A robot mop drives itself and a wet pad on two small wheels. Each needs a tyre that grips and doesn't mark the floor.

- Rim: 27 mm across and 10 mm wide, falling by 0.1 mm on the radius to each edge. A rounded ridge, 0.55 mm high and 3.6 mm wide at its foot, runs round the middle.
- Axle height: 16 mm above the floor.
- The wheel turns in a slot 11.6 mm wide, with 16.8 mm of free radius.
- Load: up to 2.7 N on each tyre. At a wall the tyres scrub sideways under full motor torque and must not come off.
- Floors: wet tile, laminate, sealed wood. Aim for a friction of 0.4 on wet tile.
- Fitted by hand, without glue.
- 200,000 a year, two to a robot.

Grip on wet tile asks for a soft material, and 200,000 a year for a quick one. TPE does both: it is injection moulded like any plastic, with no curing, and is soft enough to be stripped off its core over the inner groove.

The axle's height fixes the outside at 32 mm once the tyre is on the rim, which leaves about 2.5 mm of rubber there. The tyre is moulded smaller, at 31.4 mm (`TYRE_D`), because the rim stretches its outside too. Moulded at 32 mm, it would grow to about 32.6 mm on the rim and carry the axle 0.3 mm too high. The tyre is 10 mm wide, as the rim is, so it keeps 0.8 mm from each side of the slot.

To hold without glue, the bore copies the rim and its ridge but is 0.35 mm smaller on the radius. The tyre is stretched by nearly 3% and clamps itself on, and the ridge keeps it from walking off when it scrubs sideways.

Twenty-four cross grooves, 1.3 mm wide at the sides, 1.2 mm in the middle and 0.65 mm deep, give water a way out and add edges. The tread falls slightly from its middle to both sides, so the mould parts along the crown. Friction on wet tile is still to be tested.

The model, in FreeCAD:

```python
"""Tyre. Its bore is smaller than the rim, over which it is stretched. The axle lies along z, and z = 0 is the middle of the tyre's width."""

import math
import FreeCAD as App
import Part
from FreeCAD import Vector

DRAFT = 1
TYRE_D = 31.4  # as moulded; it grows to 32 on the rim
WHEEL_W = 10
RIM_D = 27
TYRE_STRETCH = 0.35  # on the radius
TREADS = 24


def lean(height, angle=DRAFT):
    """What a drafted wall leans over that height."""
    return abs(height) * math.tan(math.radians(angle))


def section(corners):
    """A face in the XZ plane from (x, z) or (x, z, radius) corners."""
    points = [Vector(c[0], 0, c[1]) for c in corners]
    starts, ends, arcs = [], [], []
    for i, c in enumerate(corners):
        p = points[i]
        start, end, arc = p, p, None
        if len(c) > 2:
            a = (points[i - 1] - p).normalize()
            b = (points[(i + 1) % len(points)] - p).normalize()
            angle = a.getAngle(b) / 2
            start = p + a * (c[2] / math.tan(angle))
            end = p + b * (c[2] / math.tan(angle))
            middle = p + (a + b).normalize() * (c[2] / math.sin(angle) - c[2])
            arc = Part.Arc(start, middle, end).toShape()
        starts.append(start)
        ends.append(end)
        arcs.append(arc)
    edges = []
    for i in range(len(points)):
        edges.append(Part.LineSegment(ends[i - 1], starts[i]).toShape())
        if arcs[i]:
            edges.append(arcs[i])
    return Part.Face(Part.Wire(edges))


def rib(length, width, height, angle=DRAFT / 2):
    """A drafted rib along x on z = 0; it hangs down if the height is negative."""
    wires = []
    for z, inset in ((0, 0), (height, lean(height, angle))):
        x, y = length / 2 - inset, width / 2 - inset
        wires.append(Part.makePolygon([Vector(-x, -y, z), Vector(x, -y, z), Vector(x, y, z), Vector(-x, y, z), Vector(-x, -y, z)]))
    return Part.makeLoft(wires, True, True)


def rim_seat(r):
    """The rim's face from one side to the other, with the ridge that keeps the tyre on."""
    half = WHEEL_W / 2
    return [(r - lean(half), -half), (r, -1.8), (r + 0.5, -1), (r + 0.55, 0), (r + 0.5, 1), (r, 1.8), (r - lean(half), half)]


r, half = TYRE_D / 2, WHEEL_W / 2
profile = section([*rim_seat(RIM_D / 2 - TYRE_STRETCH), (r - lean(half, 0.6), half, 0.5), (r, 0), (r - lean(half, 0.6), -half, 0.5)])
# The revolve starts at a groove, so that no tread block has a seam
profile.rotate(Vector(0, 0, 0), Vector(0, 0, 1), 180 / TREADS)
tyre = profile.revolve(Vector(0, 0, 0), Vector(0, 0, 1), 360)

# Cross grooves of the tread
groove = rib(1.4, 1.3, half, 0.6).translated(Vector(r, 0, -half))
grooves = []
for i in range(TREADS):
    lower = groove.rotated(Vector(0, 0, 0), Vector(0, 0, 1), (180 + 360 * i) / TREADS)
    grooves += [lower, lower.rotated(Vector(0, 0, 0), Vector(1, 0, 0), 180)]

result = tyre.cut(grooves)
Part.show(result)
```
